Technicians close a small vacuum clamp with their fingers, by turning this nut on an M5 x 0.8 steel bolt.

Requirements, measured from the nut's bearing face:
- It bears on a washer 12 mm across with a 5.3 mm bore.
- When tight, the bolt's tip stands 20.9 mm above the face. It must pass through and not jab the fingers.
- The clamp's round body, 26.9 mm in radius, lies beside the nut. Its centre is 30.8 mm from the bolt's axis and 13.8 mm below the face. The nut must turn past it freely.
- Fingers give 1 N m, a strong hand 2 N m. The bolt then pulls 915 or 1,830 N.
- The clamp is baked at 150 °C while tight.
- The nut may sweep a circle of at most 32 mm.
- Volume is 50,000 a year, at low cost.

Straight wings 28 mm across would strike the clamp's body if they began at the bearing face. So each wing starts narrow at the hub and sweeps outwards as it rises, clearing the body by about 3 mm. At 12 mm radius, 1 N m then takes about 42 N per finger.

The wings end at 21.5 mm, just above the bolt's tip, which passes between them through an 8.6 mm gap.

I die cast it in aluminium A380, since zinc would creep in a loaded thread at 150 °C. The die parts in the plane of the wings. They are 4 mm thick with 2 degrees of draft, and a 0.8 mm pocket in each face saves metal.

The hub tapers from 10 to 8.4 mm over its 8.8 mm height. Its hole is drilled and tapped, and the nut is nickel plated. Over about 8.5 mm of thread, 1,830 / (π × 5 × 8.5) is only 14 MPa in shear.

The part in build123d (millimetres):

```python
"""Wing nut."""

from build123d import *

THREAD_D = 5
HUB_D, HUB_TOP_D, HUB_H = 10, 8.4, 8.8
MOUTH_D = 5.5  # countersink of the M5 thread
NUT_H, SPAN, WING_GAP, WING_T, WING_DRAFT = 21.5, 28, 8.6, 4, 2
WING_FOOT, WING_BELLY, WING_ROOT_Z = (4.3, 1.6), (12, 12), 9.6
WING_CORNER_R, WING_EDGE_R = 1.2, 0.6
POCKET = [(6, 19.8), (6, 10), (10.2, 11.5), (11.7, 15.5), (12.4, 19.8)]
POCKET_DEPTH, POCKET_DRAFT, POCKET_R = 0.8, 10, 0.8
ON_BASE = (Align.CENTER, Align.CENTER, Align.MIN)


def near(shapes, *points):
    """Of the shapes, the one that lies nearest to each point."""
    return [shapes.sort_by_distance(point)[0] for point in points]


def wing_nut_casting():
    """Hub on z, wings in the parting plane y = 0; the hole is left out."""
    corners = [(SPAN / 2, NUT_H), (WING_GAP / 2, NUT_H), (WING_GAP / 2, WING_ROOT_Z)]
    root = (THREAD_D / 2, WING_ROOT_Z - (WING_GAP - THREAD_D) / 2)  # the inner edge runs into the hub's top at 45 degrees
    with BuildPart() as nut:
        with BuildSketch(Plane.XZ) as wing:
            with BuildLine():
                ThreePointArc(WING_FOOT, WING_BELLY, corners[0])
                Polyline(*corners, root, (THREAD_D / 2, WING_FOOT[1]), WING_FOOT)
            make_face()
            fillet(near(wing.vertices(), *corners), WING_CORNER_R)
        extrude(amount=WING_T / 2, taper=WING_DRAFT)
        fillet(nut.faces().sort_by(Axis.Y)[0].edges(), WING_EDGE_R)
        with BuildSketch(Plane.XZ.offset(WING_T / 2)) as pocket:
            with BuildLine():
                Polyline(POCKET[-1], *POCKET[:3])
                ThreePointArc(*POCKET[2:])
            make_face()
            fillet(pocket.vertices(), POCKET_R)
        extrude(amount=-POCKET_DEPTH, taper=POCKET_DRAFT, mode=Mode.SUBTRACT)
        mirror(about=Plane.XZ)
        mirror(about=Plane.YZ)
        Cone(HUB_D / 2, HUB_TOP_D / 2, HUB_H, align=ON_BASE)
    return nut.part


with BuildPart() as nut:
    add(wing_nut_casting())
    with Locations(-Plane.XY):
        CounterSinkHole(THREAD_D / 2, MOUTH_D / 2, counter_sink_angle=90)

result = nut.part
```
